- A cam rocks this lever by 31.2°, and its tip slides a tool changer's output shaft both ways with 500 N.
- Datum: pivot axis; heights from the pivot's seat, angles seen from above.
- Pivot: 25 mm pin in a bush 28 mm outside, 25 long; pin's head 32 mm across, height 29 to 33.
- Rollers: ring 20 × 12 mm, 1 mm above its seat; plain stud 10 × 13 mm.
- Cam roller: 74 mm from the pivot, 18.5° clockwise from the tip's line, in a 13 mm deep groove of the cam's face at height 35. It bears up to 1.92 kN, at a pressure angle of 42°.
- Tip roller: 213.1 mm out, in the ring groove of a 75 mm collar whose axis is at height 61; groove floor 27 mm from that axis.
- Worm wheel below: 172 mm across, top of its rim at height 13, top of its 56 mm hub at height 28, centre 112 mm from the pivot, 63.4° clockwise at mid-swing.
- Oil bath.
- 300 a year.

Its neighbours decide this lever's shape. It has to pass over the worm wheel, under the cam and then under the collar. I mill it from 42CrMo4 bar as one stepped piece, 33 mm high at the pivot.

Over the wheel's rim only the upper 19 mm remain, 1 mm clear of it. The hub stands higher, but the lever passes beside it: at the near end of the swing the cam roller is 59.6 mm from the wheel's centre, which leaves 59.6 - 15 - 28 = 16.6 mm between lever and hub. From 145 mm out, past the wheel's edge, the lever reaches down to full depth again. The tip can then stop 3 mm below the collar and still be 20.5 mm thick. Without that drop 6.5 mm would be left, too little for a 13 mm stud.

The cam roller's seat is 2 mm below the cam, so 11 mm of its ring enters the groove. The pin's head is sunk flush, because the cam turns above it.

Roller seats are the hardest worked spots. The groove pushes the cam roller at up to 42° to its path, about 8.5° before mid-swing, so the roller bears 500 × 213.1 × cos 8.5° / (74 × cos 42°) = 1,920 N. That makes 1,920 / (10 × 13) + 6 × 1,920 × 14 / (10 × 13²) = 110 MPa at the edge. The studs are pressed in, and M6 set screws from the side lock them.

The part in CadQuery (millimetres):

```python
"""Lever. The cam's face groove rocks it, and its tip slides the output shaft.

The pivot's axis is the z axis, and its seat is at z = 54: the brief's heights are z - 54.
"""

import math
import cadquery as cq

STUD_D = 10
STUD_L = 13
COLLAR_PLAY = 0.4
STROKE = 115
LEVER_SWING = 31.2
LEVER_L = (STROKE - COLLAR_PLAY) / 2 / math.sin(math.radians(LEVER_SWING / 2))
LEVER_ROLLER = (74 * math.cos(math.radians(-18.5)), 74 * math.sin(math.radians(-18.5)))
LEVER_Z, LEVER_WEB_Z, LEVER_TIP_Z, LEVER_KNEE, LEVER_STEP = (54, 87), 68, 74.5, 145, 172
LEVER_BOSS = 40
LEVER_TIP = 28
PIVOT_HEAD = 83


def drill(d, deep, origin, plane="XY"):
    """A hole's volume from the origin downward, against the plane's normal."""
    return cq.Workplane(plane, origin=origin).circle(d / 2).extrude(-deep)


def lever_outline():
    return (
        cq.Sketch()
        .arc((0, 0), LEVER_BOSS / 2, 0, 360)
        .arc(LEVER_ROLLER, 15, 0, 360)
        .arc((LEVER_L, 0), LEVER_TIP / 2, 0, 360)
        .hull()
    )


LEVER_STUDS = [(*LEVER_ROLLER, LEVER_Z[1]), (LEVER_L, 0, LEVER_TIP_Z)]

lever = (
    cq.Workplane("XY", origin=(0, 0, LEVER_Z[0]))
    .placeSketch(lever_outline())
    .extrude(LEVER_Z[1] - LEVER_Z[0])
)

# room for the worm wheel
lever = lever.cut(
    cq.Workplane("XY", origin=(0, 0, LEVER_Z[0]))
    .rect(2 * LEVER_KNEE, 100)
    .circle(LEVER_BOSS / 2)
    .extrude(LEVER_WEB_Z - LEVER_Z[0])
)

# room for the collar
lever = lever.cut(
    cq.Workplane("XY", origin=(LEVER_STEP, 0, LEVER_TIP_Z))
    .box(100, 100, 20, centered=(False, True, False))
)

lever = lever.cut(drill(33, LEVER_Z[1] - PIVOT_HEAD, (0, 0, LEVER_Z[1])))
lever = lever.cut(drill(28, 40, (0, 0, LEVER_Z[1])))
for stud in LEVER_STUDS:
    lever = lever.cut(drill(STUD_D, 40, stud))

# set screws lock the rollers' studs
reach = STUD_D / 2 + 10
(roller_x, roller_y, roller_z), (tip_x, tip_y, tip_z) = LEVER_STUDS
lever = lever.cut(drill(6, 13, (roller_x, roller_y - reach, roller_z - STUD_L / 2), "XZ"))
lever = lever.cut(drill(6, 13, (tip_x + reach, tip_y, tip_z - STUD_L / 2), "YZ"))

result = lever
```
